Where wires leave a robot arm's joint they pass through a metal hole that would chafe them, and this part lines it. Distances are from the joint's output face. Outward lies a 4 mm web with an 11 mm hole, screwed on afterwards. Inward is a 13 mm recess, 1.2 mm deep, which ends on the rim of a cable tube of 8 mm bore. Two power wires of 2.2 mm and a signal pair run through and twist as this joint turns. Their 5 mm plugs must also pass, one by one. There is no room for a screw, and glue would spoil servicing. 700 a year.

The joint itself can hold this piece, so it needs no fastener. A flange 12.8 mm across and 1 mm thick drops into the 13 mm recess, and the web traps it there with 0.2 mm of play. It overlaps the 11 mm hole by 0.9 mm all round and can't pull through.

The body is 10.8 mm across and stands 1 mm past the web, so the wires never touch the hole's edge. The 8 mm bore continues the cable tube without a step and passes the plugs. That leaves a wall of 1.4 mm.

I turn it from acetal rod. Acetal is slippery and doesn't wear wire jackets, and it cuts cleanly at this thickness. The ends have 0.3 mm chamfers. Seven hundred a year is an easy run on a bar lathe, and too few for a mould to pay on so simple a ring.

The part in CadQuery (millimetres):

```python
"""Cable bush."""

import cadquery as cq

BREAK = 0.3  # turned edges, and the lead-in of every seat
FACE = 11  # the reducer's output flange stands this far past the seam
TUBE = 10
OUTPUT_WEB = 4
BUSH_FLANGE, BUSH_PLAY = 1, 0.2  # of the bush in which the bus leaves a joint
CABLE_HOLE = 11


def make_cable_bush():
    """Lines the hole by which the bus leaves an arm's joint; its flange is caught between the cable tube and the next link. z = 0 is the joint's seam; the output face lies at z = 11, and outward is +z."""
    z0, z1 = FACE - BUSH_FLANGE - BUSH_PLAY, FACE + OUTPUT_WEB + 1
    return (
        cq.Workplane("XY", origin=(0, 0, z0))
        .circle((TUBE + 3 - BUSH_PLAY) / 2)
        .extrude(BUSH_FLANGE)
        .edges("%CIRCLE")
        .chamfer(BREAK)
        .faces(">Z")
        .workplane()
        .circle((CABLE_HOLE - BUSH_PLAY) / 2)
        .extrude(z1 - z0 - BUSH_FLANGE)
        .faces(">Z")
        .edges()
        .chamfer(BREAK)
        .faces(">Z")
        .workplane()
        .hole(TUBE - 2)
        .faces("<Z or >Z")
        .edges(cq.selectors.RadiusNthSelector(0))
        .chamfer(BREAK)
    )


result = make_cable_bush()
```
